Three of these shafts drive the orbiting discs of a robot reducer: 9,000 a year. Heights in mm from the reducer's output face.
- Needle sets, 26 bore and 11.8 wide, roll directly on the shaft, centred at 30 and 42. They run 1.3 off the axis, on opposite sides, at 600 rpm with about 4.4 kN each.
- Taper bearing cones, 15 bore, are pressed on at 12–23 and 49–60. Between cones and needles lie 1 mm washers with 16.2 holes.
- A gear sits at 69–76 between 14 × 1 circlips, with 0.1 play. Its hub has nine spaces, module 1.25, 25 degrees, shift 0.8, 11.5 bore and 14.2 over the spaces. One space is shallow, at radius 6.4, and must come 200 degrees counter-clockwise from the lower eccentric, seen from the gear end. No rotational play is allowed.
- The gear brings 7.7 N m, and 19 reversing at peak.
- Free height: 10 to 88.

Needles need a hard surface and the gear end needs a tough one. I take 16MnCr5, turned from bar, carburise the journals and eccentrics, and stop off spline and neck.

The two 26 mm eccentrics are in one piece with the shaft. Each needle set slides on from its own end, so no cage has to be split. A 1.5 mm relief between them lets the grinding wheel run out. The journals are 15.01 for a press fit, with 0.5 mm fillets that the washers' holes clear.

The spline is hobbed in time with the eccentrics, its teeth 0.02 thicker than the hub's spaces. The hob needs a run-out, so the shaft sweeps down to a 10 mm neck, starting just above the upper cone. At 19 N m the neck sees 16 × 19,000 / (π × 10³) = 97 MPa of shear. Stub teeth, turned to 14 across, keep the core thick. One tooth is cut down to 6.3 mm radius, so the gear fits only in time.

The model, in FreeCAD:

```python
"""Crankshaft. Heights as in the reducer; the lower eccentric points to +x, in line with a tooth of the spline."""

import math
import FreeCAD as App
import Part
from FreeCAD import Vector

LEAD_IN = 0.5  # chamfer on the eccentrics' outer edges, and the journal's reach past the lower cone
STAGE_Z, STAGE_W = 24, 24
STAGE_TOP = STAGE_Z + STAGE_W
ECCENTRICITY = 1.3
DISC_BORE = 36
GEAR_W = 7
GEAR_Z = 69
SPLINE_MODULE, SPLINE_TEETH, SPLINE_ANGLE, SPLINE_SHIFT, SPLINE_D = 1.25, 9, 25, 0.8, 14  # stub teeth on a thick core
SPLINE_PRESS = 0.02
HUB_MAJOR_D = 14.2
MASTER_ANGLE, MASTER_R = 5 * 360 / SPLINE_TEETH, 6.3
GEAR_END_PLAY = 0.1  # between its circlips
TAPER_B = 11
NEEDLE_D = 5
WASHER_T = 1
CLIP_T = 1
CLIP_GROOVE_D, CLIP_GROOVE_W = 13.4, 1.1
JOURNAL_D, JOURNAL_L, JOURNAL_FILLET = 15.01, WASHER_T + TAPER_B + LEAD_IN, 0.5  # 15 m5, pressed into the cones
CAM_D, CAM_W = DISC_BORE - 2 * NEEDLE_D, STAGE_W / 2
RELIEF_D, RELIEF_W = 22.8, 1.5  # between the eccentrics, where the wheel runs out
CRANK_Z, CRANK_TOP = STAGE_Z - JOURNAL_L, 79
SPLINE_CHAMFER, JOURNAL_CHAMFER, CENTRE_HOLE_D = 0.8, 0.5, 3
CLIP_GROOVES = (GEAR_Z - CLIP_T, GEAR_Z + GEAR_W + GEAR_END_PLAY + CLIP_T - CLIP_GROOVE_W)
SPLINE_Z = CLIP_GROOVES[0] - 0.9  # the least land behind a circlip
NECK_D, NECK_FILLET, NECK_SWEEP = 10, 1, 8.5  # room for the hob to run out, above the upper cone's seat
NECK_Z = SPLINE_Z - NECK_FILLET
JOURNAL_TOP = NECK_Z - math.sqrt(NECK_SWEEP**2 - (NECK_SWEEP - (JOURNAL_D - NECK_D) / 2) ** 2)
ORIGIN, UP = Vector(0, 0, 0), Vector(0, 0, 1)


def polar(radius, angle):
    return Vector(radius * math.cos(math.radians(angle)), radius * math.sin(math.radians(angle)), 0)


def circles(part, diameter, *heights):
    """The round edges of that diameter at those heights."""
    return [e for e in part.Edges if isinstance(e.Curve, Part.Circle)
            and abs(2 * e.Curve.Radius - diameter) < 1e-4 and any(abs(e.Curve.Center.z - z) < 1e-4 for z in heights)]


def flank(module, teeth, angle, shift, thinner, low_d, high_d):
    """An involute flank from low_d to high_d, as (radius, degrees from the tooth's middle); radial below the base circle."""
    alpha = math.radians(angle)
    base = module * teeth / 2 * math.cos(alpha)
    half = (math.pi / 2 + 2 * shift * math.tan(alpha) - thinner / module) / teeth + math.tan(alpha) - alpha
    first, last = (math.sqrt(max((d / 2 / base) ** 2 - 1, 0)) for d in (low_d, high_d))
    rolls = [first + (last - first) * k / 5 for k in range(6)]
    points = [(base * math.hypot(1, roll), math.degrees(half - roll + math.atan(roll))) for roll in rolls]
    return [(low_d / 2, points[0][1])] * (low_d / 2 < base) + points


def interpolated(points):
    curve = Part.BSplineCurve()
    curve.interpolate(points)
    return curve.toShape()


def repeated(edges, count):
    """The outline that a tooth gives, taken count times round the axis."""
    return Part.Face(Part.Wire([edge.rotated(ORIGIN, UP, 360 * k / count) for k in range(count) for edge in edges]))


def toothed(teeth, points):
    """A wheel's outline from one flank, with a tooth on +x."""
    (root, foot), (tip, land), pitch = points[0], points[-1], 360 / teeth
    rising = [polar(r, -off) for r, off in points]
    falling = [polar(r, off) for r, off in reversed(points)]
    tooth = [
        Part.LineSegment(rising[0], rising[1]).toShape(),
        interpolated(rising[1:]),
        Part.Arc(polar(tip, -land), polar(tip, 0), polar(tip, land)).toShape(),
        interpolated(falling[:-1]),
        Part.LineSegment(falling[-2], falling[-1]).toShape(),
        Part.Arc(polar(root, foot), polar(root, pitch / 2), polar(root, pitch - foot)).toShape(),
    ]
    return repeated(tooth, teeth)


SPLINE_ROOT_D = SPLINE_MODULE * (SPLINE_TEETH - 2.5 + 2 * SPLINE_SHIFT)
SPLINE_FLANK = flank(SPLINE_MODULE, SPLINE_TEETH, SPLINE_ANGLE, SPLINE_SHIFT, -SPLINE_PRESS, SPLINE_ROOT_D, HUB_MAJOR_D)

centre_depth, spline = CENTRE_HOLE_D / 2 / math.tan(math.radians(30)), toothed(SPLINE_TEETH, SPLINE_FLANK)

# turned profile, as (radius, height)
profile = [(NECK_D / 2 + NECK_FILLET, SPLINE_Z), (SPLINE_D / 2, SPLINE_Z)]
for z in CLIP_GROOVES:
    profile += [(SPLINE_D / 2, z), (CLIP_GROOVE_D / 2, z),
                (CLIP_GROOVE_D / 2, z + CLIP_GROOVE_W), (SPLINE_D / 2, z + CLIP_GROOVE_W)]
profile += [(SPLINE_D / 2, CRANK_TOP - SPLINE_CHAMFER), (SPLINE_D / 2 - SPLINE_CHAMFER, CRANK_TOP), (CENTRE_HOLE_D / 2, CRANK_TOP),
            (0, CRANK_TOP - centre_depth), (0, CRANK_Z + centre_depth), (CENTRE_HOLE_D / 2, CRANK_Z),
            (JOURNAL_D / 2 - JOURNAL_CHAMFER, CRANK_Z), (JOURNAL_D / 2, CRANK_Z + JOURNAL_CHAMFER), (JOURNAL_D / 2, JOURNAL_TOP)]
points = [Vector(r, 0, z) for r, z in profile]
neck = Vector(NECK_D / 2, 0, NECK_Z)
half_sweep = math.asin((NECK_Z - JOURNAL_TOP) / NECK_SWEEP) / 2
sweep_middle = neck + Vector(NECK_SWEEP * (1 - math.cos(half_sweep)), 0, -NECK_SWEEP * math.sin(half_sweep))
fillet_middle = neck + Vector(NECK_FILLET * (1 - math.sqrt(0.5)), 0, NECK_FILLET * math.sqrt(0.5))
outline = Part.Wire(Part.makePolygon(points).Edges + [
    Part.Arc(points[-1], sweep_middle, neck).toShape(),
    Part.Arc(neck, fillet_middle, points[0]).toShape(),
])
crank = Part.Face(outline).revolve(ORIGIN, UP, 360)
crank = crank.rotated(ORIGIN, UP, 180 / SPLINE_TEETH)  # puts the seam between two teeth

cams = [Part.makeCylinder(CAM_D / 2, CAM_W, Vector(x, 0, z))
        for x, z in ((ECCENTRICITY, STAGE_Z), (-ECCENTRICITY, STAGE_Z + CAM_W))]
crank = crank.multiFuse(cams).removeSplitter()
crank = crank.makeChamfer(LEAD_IN, circles(crank, CAM_D, STAGE_Z, STAGE_TOP))
crank = crank.makeFillet(JOURNAL_FILLET, circles(crank, JOURNAL_D, STAGE_Z, STAGE_TOP))

# relief with a round bottom
relief_r, relief_z = RELIEF_D / 2, STAGE_Z + CAM_W
low = Vector(relief_r + RELIEF_W / 2, 0, relief_z - RELIEF_W / 2)
high = Vector(relief_r + RELIEF_W / 2, 0, relief_z + RELIEF_W / 2)
relief = Part.Wire([
    Part.Arc(low, Vector(relief_r, 0, relief_z), high).toShape(),
    *Part.makePolygon([high, Vector(relief_r + CAM_W, 0, high.z), Vector(relief_r + CAM_W, 0, low.z), low]).Edges,
])
crank = crank.cut(Part.Face(relief).revolve(ORIGIN, UP, 360))

spline_l = CRANK_TOP - NECK_Z
teeth = spline.translated(Vector(0, 0, NECK_Z)).extrude(Vector(0, 0, spline_l))
crank = crank.cut(Part.makeCylinder(JOURNAL_D / 2, spline_l, Vector(0, 0, NECK_Z)).cut(teeth))

# tops the master tooth
master = Part.makeBox(SPLINE_D, SPLINE_D, spline_l, Vector(MASTER_R, -SPLINE_D / 2, NECK_Z))
crank = crank.cut(master.rotated(ORIGIN, UP, MASTER_ANGLE))

result = crank.removeSplitter()
Part.show(result)
```
